This stand carries a heated and cooled reactor block above a chassis floor and holds the stirring motor beneath it. Heights are from the floor, and everything is centred on the motor's axis.

- Floor: four M4 screws come up from below, on 110 x 40 mm. Their far side can't be reached once the block is in place.
- Block: it stands on four posts 10 mm across, on 60 x 52 mm, with their feet at 64.5 mm. M4 screws enter the posts from below.
- Motor: 43 mm across and 21 mm long, shaft up. It has a 16 mm centring register 1.5 mm high and three M3 threads at 11 mm radius.
- Load: 110 N downward, which is block, filled vessel and a pressing hand.
- The bay can be damp, with occasional solvent.
- We need 800 a year.

The load is small and the shape is a table, so one strip of 1.5 mm stainless 304, laser-cut and bent four times, replaces a milled frame. It also stands the damp without paint.

The top is 90 mm wide, which leaves 87 mm between the legs for a 43 mm motor and the screws around it. At 64 mm deep it supports the posts fully, since they span 62 mm. The feet turn outward to 126 mm overall and take clinch nuts, so the floor screws need no hand inside.

The centre hole is 16.3 mm and centres the motor on its register. The sheet is as thick as the register is high, so the register doesn't stand proud above.

The weakest section crosses the middle, where the centre hole and one screw hole leave 44 mm. Taken as simply supported, it sees 55 N x 14.25 mm / 16.6 mm³ = 47 MPa, well under yield.

The part in CadQuery (millimetres):

```python
"""Core bridge. z = 0 is the underside of the block, 93.5 above the floor; the feet stand at z = -93.5."""

import cadquery as cq

CHASSIS = 1.5
FOOT_H = 12
FLOOR_Z = FOOT_H + CHASSIS
CLEAR = {2: 2.4, 3: 3.4, 4: 4.5}
CLINCH = {3: 4.2, 4: 5.4}
CORE_Z = 107
POSTS = (60, 52)
POST_H = 24
CORE_PLATE_T = 5
BRIDGE_W, BRIDGE_D, BRIDGE_SCREWS = 90, 64, (110, 40)
BRIDGE_TOP = -CORE_PLATE_T - POST_H
DRIVE_SCREW_R, DRIVE_PILOT = 11, 16

t, x = CHASSIS, BRIDGE_W / 2
foot = FLOOR_Z - CORE_Z
foot_end = BRIDGE_SCREWS[0] / 2 + 8
inner, outer = t, 2 * t  # bend radii

# Right half of the bent sheet, then the whole bridge
bridge = (
    cq.Workplane("XZ")
    .moveTo(0, BRIDGE_TOP)
    .lineTo(x - outer, BRIDGE_TOP)
    .tangentArcPoint((outer, -outer))
    .lineTo(x, foot + t + inner)
    .tangentArcPoint((inner, -inner))
    .lineTo(foot_end, foot + t)
    .lineTo(foot_end, foot)
    .lineTo(x - t + outer, foot)
    .tangentArcPoint((-outer, outer))
    .lineTo(x - t, BRIDGE_TOP - t - inner)
    .tangentArcPoint((-inner, inner))
    .lineTo(0, BRIDGE_TOP - t)
    .close()
    .extrude(BRIDGE_D / 2, both=True)
    .mirror("YZ", union=True)
)

# Screw holes in the feet; post, drive screw and pilot holes in the top
bridge = (
    bridge.faces(">Z")
    .workplane(origin=(0, 0, BRIDGE_TOP))
    .rarray(*BRIDGE_SCREWS, 2, 2)
    .hole(CLINCH[4])
    .rarray(*POSTS, 2, 2)
    .hole(CLEAR[4])
    .polarArray(DRIVE_SCREW_R, 90, 360, 3)
    .hole(CLEAR[3])
    .pushPoints([(0, 0)])
    .hole(DRIVE_PILOT + 0.3)
)

result = bridge
```
